One M3 screw clamps an encoder's disc hub to the end of a motor shaft, and the same spot on the axis must carry a small magnet for a turn counter. From the shaft's end face, the hub's web is 2.8 mm thick and lies in a 14 mm round recess; the shaft's thread is 7.5 mm deep, measured from the end face, and has a 90° centre, 4.5 mm across, at its mouth. The magnet is a 6 x 2.5 mm disc, magnetised across and glued in. Its face should be 1 to 2 mm from the counter chip, which sits on the axis 8.1 mm from the shaft's end. The field must reach the chip undisturbed. The shaft turns at up to 3,000 rpm, and 6,000 motors are built a year.

An ordinary steel screw would draw the magnet's field into its head, so the screw is of 303 stainless steel, which is hardly magnetic and machines well. It is turned from hexagon bar, so the drive needs no extra operation; the magnet takes the place where a socket in the head would be.

The hexagon is 8 mm across flats. A seat of 6.1 mm diameter and 2.5 mm depth holds the magnet flush, with about 0.95 mm of wall at the flats and 1.5 mm of floor. The head is 4 mm high, which puts the magnet's face at 6.8 mm and leaves 1.3 mm to the chip.

The shank is 8 mm long. After the 2.8 mm web, 5.2 mm of it enters the shaft, and it stays clear of the bottom of the thread. The shaft's centre takes the first 0.75 mm and the screw's chamfered tip the last 0.36 mm, so about 4.1 mm of thread engages. That is nearly 1.4 diameters, which is enough in a steel shaft.

The part in build123d (millimetres):

```python
"""Hub screw. An M3 screw of non-magnetic steel, with the count magnet's seat in its head.

z = 0 is the underside of the head, which lies on the hub's web, 2.8 from the shaft's end face; z runs toward the counter chip.
"""

from build123d import *

HUB_SCREW_AF, HUB_SCREW_HEAD, HUB_SCREW_L, COUNT_MAGNET_D, COUNT_MAGNET_T = 8, 4, 8, 6, 2.5
DOWN = (Align.CENTER, Align.CENTER, Align.MAX)


def section(points, rounded=(), radius=1.5):
    """Half section (r, z) to revolve; the corners whose numbers are in rounded get the radius."""
    with BuildSketch() as sketch:
        with BuildLine():
            Polyline(*points, close=True)
        make_face()
        if rounded:
            fillet([sketch.vertices().sort_by_distance((*points[i], 0))[0] for i in rounded], radius)
    return Plane.XZ * sketch.sketch


MAGNET_SEAT_D = COUNT_MAGNET_D + 0.1


def shank(d, length, tip=0.12):
    end = min(tip * d, 0.6)
    return [(0, -length), (d / 2 - end, -length), (d / 2, end - length)]


with BuildPart() as screw:
    with BuildSketch():
        RegularPolygon(HUB_SCREW_AF / 2, 6, major_radius=False)
    extrude(amount=HUB_SCREW_HEAD)
    revolve(section([*shank(3, HUB_SCREW_L), (3 / 2, 0), (0, 0)]), Axis.Z)
    with Locations((0, 0, HUB_SCREW_HEAD)):
        Cylinder(MAGNET_SEAT_D / 2, COUNT_MAGNET_T, align=DOWN, mode=Mode.SUBTRACT)

result = screw.part
```
